Four of these stand round the motor of a knee actuator and carry the drive's force past it, from a plate below to a cap above.

- The end seats are 90 mm apart, floor to floor. Each is a round recess 8.1 mm across and 2 deep.
- An M4 screw enters each end on the axis: 10 mm at the top, 8 mm at the bottom.
- The motor is 40 mm across. Its axis lies 25 mm from this part's axis.
- Load: a quarter of 3.7 kN, pull or push, in the worst overrun.
- All four must be equally long, or the actuator leans.
- Indoors, with some sweat. Eight a year.

The motor's surface is 5 mm from the rod's axis. A rod of 8 mm fits its seats and leaves 1 mm to the motor.

It is turned from 7075-T6 bar to 90 mm, and the set of four is faced to one length. Both ends have M4 threads 12 deep, more than either screw uses. The weakest section is round the thread: π/4 × (8² - 4²) = 37.7 mm², which bears 925 / 37.7 = 25 MPa in the overrun. Steel isn't needed and would weigh nearly three times as much.

The end edges are broken by 0.3 mm, so that the rod drops into its recess and stands on the flat floor. Anodising keeps sweat off.

The part in build123d (millimetres):

```python
"""Tie rod."""

from build123d import *

PITCH = {2.5: 0.45, 3: 0.5, 4: 0.7, 5: 0.8, 6: 1, 8: 1.25}
EDGE = 0.3  # edges are broken by so much
CAP_AT = 40
CAP_T = 6
MOTOR_AT = 132
ROD_D = 8
SEAT_DEPTH = 2
ROD_TAP = 12
ROD_L = MOTOR_AT - CAP_AT - CAP_T + 2 * SEAT_DEPTH
HIGH = (Align.CENTER, Align.CENTER, Align.MAX)
FLIP = Rot(180, 0, 0)


def tapped(m, depth):
    """A blind thread, drilled two pitches deeper."""
    Cylinder(m / 2, depth, align=HIGH, mode=Mode.SUBTRACT)
    Cylinder((m - PITCH[m]) / 2, depth + 2 * PITCH[m], align=HIGH, mode=Mode.SUBTRACT)


with BuildPart() as rod:
    Cylinder(ROD_D / 2, ROD_L, align=HIGH)
    chamfer(rod.edges().filter_by(GeomType.CIRCLE), EDGE)
    with Locations(Pos(), Pos(0, 0, -ROD_L) * FLIP):
        tapped(4, ROD_TAP)

result = rod.part
```
